This gripper housing contains two opposed pistons at 6.9 bar, made for a 31.75 mm bore, and guides four sliding 12.67 mm shafts; 600 are needed a year. From the bore's middle, X along it, the shafts lie at Y ±21.4, Z ±17, in 15.08 × 6.35 mm bushes behind 17.46 × 2.4 mm wipers at both end faces, X ±50.8, where 33.8 mm cap flanges seat 5.2 mm deep behind DIN 472 34 mm rings; beyond Y −17.6 a cover 57.15 mm wide, its skirts 5 mm thick but 1.3 mm past X ±41, carries a pinion whose axle ends in an 18.98 mm collar at Y −17.5. G1/8 hoses enter from +Z at X 0, Y −8.4 (opening) and X −40.8, Y 8.4 (closing), M6 robot screws enter from −Y at X ±25.4, and one bush may carry 1,000 N.

Air pressure, many accurate bores and low mass suggest 6061-T6, milled from bar, with the bore honed, hard anodised and polished.

Bore and shaft ways run right through, so each is in line from end to end. The ways are 13.25 mm, which clears the shafts and leaves a shoulder behind every bush. About 4.8 mm of wall remains between them and the bore.

Under the cover the body continues as a tongue. It is 54.45 mm wide at the ends, to leave 1.5 mm beside the wiper seats, and 41 mm wide between the thicker skirts. A slot across it takes the pinion. The collar's recess leaves 1.5 mm over the bore, so the collar gets a clearance fit there.

The robot's M6 threads are in the tongue, 10 mm deep. A 4.4 mm gallery joins the two end chambers, so one port closes both jaws. Feeds of 1.3 mm throttle each chamber.

The part in CadQuery (millimetres):

```python
"""Body."""

import math
import cadquery as cq

HEIGHT = 66.4  # along Y
DEPTH = 57.15  # along Z
BODY_L = 101.6
EDGE = 0.25  # outside edges are broken
LEAD_IN = 0.3  # at the mouth of a fit
MOUTH = 0.2  # at the mouth of a tapped or plain hole
END_X = BODY_L / 2
M2 = (2, 0.4, 1.6)
M3 = (3, 0.5, 2.5)
M6 = (6, 1.0, 5.0)
G1_8 = (9.728, 0.907, 8.8)  # ISO 228 G1/8
DRILL_POINT = 140
REAM_STOCK = 0.2  # on the diameter
REAM_SHORT = 1.0  # a blind hole is drilled so much deeper than it is reamed
COVER_H = 15.6
COVER_T, SKIRT_T, LIP_T = 1.6, 5, 1.3  # web, skirts, and their ends beside the bush seats
SKIRT_X, CORNER_R = 41, 3.2  # where the skirts thin to lips
PAD_L = 36
COVER_PLAY = 0.1  # across the tongue, and at the seam
TONGUE_Y = -HEIGHT / 2 + COVER_T
SEAM_Y = -HEIGHT / 2 + COVER_H
TONGUE_W = DEPTH - 2 * LIP_T - COVER_PLAY
WAIST_X, WAIST_W = SKIRT_X + 2 * COVER_PLAY, 41  # the tongue narrows between the skirts
COVER_SCREW_X, COVER_SCREW_Z = 35.7, 15.1
COVER_SCREWS = [(sx * COVER_SCREW_X, sz * COVER_SCREW_Z) for sx, sz in ((1, 1), (-1, 1), (-1, -1), (1, -1))]
COVER_SCREW_TAP, COVER_SCREW_DRILL = 5, 6  # through into the racks' clearance holes, well away from the seats
PIN_D = 2.5
PIN_SEAT = 5.5
PIN_Z = (DEPTH - SKIRT_T) / 2
COVER_PINS = [(-30, PIN_Z), (25, -PIN_Z)]  # uneven, so that the cover fits one way round
MOUNT_PITCH = 12.7
MOUNT_X = (-2 * MOUNT_PITCH, 2 * MOUNT_PITCH)
DOWEL_X = (-MOUNT_PITCH, MOUNT_PITCH)
SECOND_MOUNT_X = [k * MOUNT_PITCH for k in (-3, -2, 2, 3)]  # on the +Y face
MOUNT_TAP, MOUNT_DRILL = 10, 12
DOWEL_D = 5  # H7 for ISO 8734 dowels
DOWEL_DEPTH = 8
BORE = 31.75  # honed, hard anodised and polished to Ra 0.4
BORE_LEAD_L, BORE_LEAD_ANGLE = 1.5, 20  # ISO 3601-2; it opens wider than the seals of piston and cap
BORE_MOUTH = BORE + 2 * BORE_LEAD_L * math.tan(math.radians(BORE_LEAD_ANGLE))
SEAT_D = 34  # the seals pass it and its groove without touching
RING_GROOVE_D, RING_GROOVE_W, RING_EDGE = 35.7, 1.6, 2.6  # DIN 472 34 x 1.5
CAP_FLANGE_T = 1
SEAT_DEPTH = RING_EDGE + RING_GROOVE_W + CAP_FLANGE_T
PORT_X, PORT_Y = 40.8, 8.4
OPEN_PORT, CLOSE_PORT, FEED_PLUG = (0, -PORT_Y), (-PORT_X, PORT_Y), (PORT_X, PORT_Y)
PORT_TAP, PORT_DRILL = 7.4, 8.9  # depths of an ISO 16030 port
FEED_D, FEED_DEPTH = 1.3, 16  # throttles: a stroke takes 0.3 s closing and half that opening
PLUG_TAP = 4.2
PLUG_DRILL = 5.3
GALLERY_D, GALLERY_Y, GALLERY_Z = 4.4, 9, 19.7  # joins the two end chambers
BALL_SEAT_D = 4.735
BALL_SEAT = 3.7
SHAFT_Y, SHAFT_Z = 21.4, 17
OWN_RACK, OWN_SHAFT = (-SHAFT_Y, -SHAFT_Z), (SHAFT_Y, SHAFT_Z)  # y, z: a jaw holds one diagonal; this is the right jaw's
OWN_SHAFTS = [OWN_RACK, OWN_SHAFT]
OTHER_SHAFTS = [(y, -z) for y, z in OWN_SHAFTS]
GUIDES = OWN_SHAFTS + OTHER_SHAFTS
SHAFT_WAY_D = 13.25  # through the body; it leaves a shoulder behind each bush
BUSH_OD = 15.08
BUSH_L = 6.35
WIPER_OD, WIPER_L = 17.46, 2.4  # 1/2 x 11/16 x 3/32 in: its seat
GEAR_SLOT_W, GEAR_SLOT_Y = PAD_L + 1, -19  # across the tongue
COLLAR_D = 19
COLLAR_T = 1.6


def point_length(d):
    """Length of a drill's point."""
    return d / 2 / math.tan(math.radians(DRILL_POINT / 2))


def on_face(face, points, hole):
    """Copies of a hole at points on a face, whose Z points out of the body."""
    return face.pushPoints(points).eachpoint(lambda loc: hole.val().moved(loc), True)


def hole_shape(*steps):
    """A hole under Z = 0, revolved through (diameter, depth) steps."""
    corners = [(d / 2, -depth) for d, depth in steps]
    if steps[-1][0]:
        corners.append((0, corners[-1][1]))
    return cq.Workplane("XZ").polyline([(0, 0)] + corners).close().revolve(360, (0, 0, 0), (0, 1, 0))


def plain_hole(d, depth, mouth=MOUTH):
    return hole_shape((d + 2 * mouth, 0), (d, mouth), (d, depth))


def tapped_hole(thread, tapped, drilled):
    d, _, core = thread
    return hole_shape((d + 2 * MOUTH, 0), (d, MOUTH), (d, tapped), (core, tapped), (core, drilled), (0, drilled + point_length(core)))


def reamed_hole(d, reamed, mouth=LEAD_IN):
    pilot, drilled = d - REAM_STOCK, reamed + REAM_SHORT
    return hole_shape((d + 2 * mouth, 0), (d, mouth), (d, reamed), (pilot, reamed), (pilot, drilled), (0, drilled + point_length(pilot)))


def bearing_seat(wiper, bush, length):
    """A wiper's seat with a bush's behind it; each has a lead-in and a shoulder."""
    return hole_shape((wiper + 2 * LEAD_IN, 0), (wiper, LEAD_IN), (wiper, WIPER_L), (bush + 2 * LEAD_IN, WIPER_L), (bush, WIPER_L + LEAD_IN), (bush, WIPER_L + length))


cap_seat = hole_shape(
    (SEAT_D + 2 * LEAD_IN, 0), (SEAT_D, LEAD_IN), (SEAT_D, RING_EDGE),
    (RING_GROOVE_D, RING_EDGE), (RING_GROOVE_D, RING_EDGE + RING_GROOVE_W), (SEAT_D, RING_EDGE + RING_GROOVE_W),
    (SEAT_D, SEAT_DEPTH), (BORE_MOUTH, SEAT_DEPTH), (BORE, SEAT_DEPTH + BORE_LEAD_L))

body = cq.Workplane("XY").box(BODY_L, HEIGHT, DEPTH).edges().chamfer(EDGE)

# Tongue under the cover, broad at the bush seats and narrow between them
seam = cq.Workplane("XZ", origin=(0, SEAM_Y, 0))
tongue_h = SEAM_Y - TONGUE_Y
tongue = (
    seam.rect(BODY_L, TONGUE_W).extrude(tongue_h)
    .cut(seam.rect(2 * WAIST_X, TONGUE_W).extrude(tongue_h))
    .union(seam.rect(2 * WAIST_X, WAIST_W).extrude(tongue_h))
    .edges("|Y and (not <X) and (not >X)").fillet(CORNER_R)
)
body = body.cut(seam.rect(BODY_L, DEPTH).extrude(COVER_H)).union(tongue)
body = body.faces("<Y").edges("(not <X) and (not >X)").chamfer(LEAD_IN)

# Slot for the pinion and the cover's pad, with the recess for the axle's collar
slot_floor = cq.Workplane("XZ", origin=(0, GEAR_SLOT_Y, 0))
body = body.cut(slot_floor.rect(GEAR_SLOT_W, DEPTH).extrude(COVER_H))
body = body.cut(on_face(slot_floor, [(0, 0)], plain_hole(COLLAR_D, COLLAR_T)))

# Cylinder, the shafts' ways and the air gallery, right through
body = body.cut(
    cq.Workplane("YZ")
    .circle(BORE / 2)
    .pushPoints(GUIDES).circle(SHAFT_WAY_D / 2)
    .pushPoints([(GALLERY_Y, GALLERY_Z)]).circle(GALLERY_D / 2)
    .extrude(END_X, both=True)
)

# At each end: the seats of the cap, of four bushes with their wipers, and of a ball
for side in (1, -1):
    end = cq.Workplane(cq.Plane(origin=(side * END_X, 0, 0), xDir=(0, side, 0), normal=(side, 0, 0)))
    body = (
        body.cut(on_face(end, [(0, 0)], cap_seat))
        .cut(on_face(end, [(side * y, z) for y, z in GUIDES], bearing_seat(WIPER_OD, BUSH_OD, BUSH_L)))
        .cut(on_face(end, [(side * GALLERY_Y, GALLERY_Z)], plain_hole(BALL_SEAT_D, BALL_SEAT, LEAD_IN)))
    )

# Mounting threads, and the cover's screws and dowels
tongue_face = cq.Workplane("XZ", origin=(0, TONGUE_Y, 0))
body = (
    body.cut(on_face(tongue_face, [(x, 0) for x in MOUNT_X], tapped_hole(M6, MOUNT_TAP, MOUNT_DRILL)))
    .cut(on_face(tongue_face, COVER_SCREWS, tapped_hole(M2, COVER_SCREW_TAP, COVER_SCREW_DRILL)))
    .cut(on_face(seam, COVER_PINS, reamed_hole(PIN_D, PIN_SEAT, MOUTH)))
)

# Second mounting face
second_face = cq.Workplane("ZX", origin=(0, HEIGHT / 2, 0))
body = (
    body.cut(on_face(second_face, [(0, x) for x in SECOND_MOUNT_X], tapped_hole(M6, MOUNT_TAP, MOUNT_DRILL)))
    .cut(on_face(second_face, [(0, x) for x in DOWEL_X], reamed_hole(DOWEL_D, DOWEL_DEPTH)))
)

# Ports, and the feeds into the three chambers
port_face = cq.Workplane("XY", origin=(0, 0, DEPTH / 2))
body = (
    body.cut(on_face(port_face, [OPEN_PORT, CLOSE_PORT], tapped_hole(G1_8, PORT_TAP, PORT_DRILL)))
    .cut(on_face(port_face, [FEED_PLUG], tapped_hole(M3, PLUG_TAP, PLUG_DRILL)))
    .cut(port_face.pushPoints([OPEN_PORT, CLOSE_PORT, FEED_PLUG]).circle(FEED_D / 2).extrude(-FEED_DEPTH))
)

result = body
```
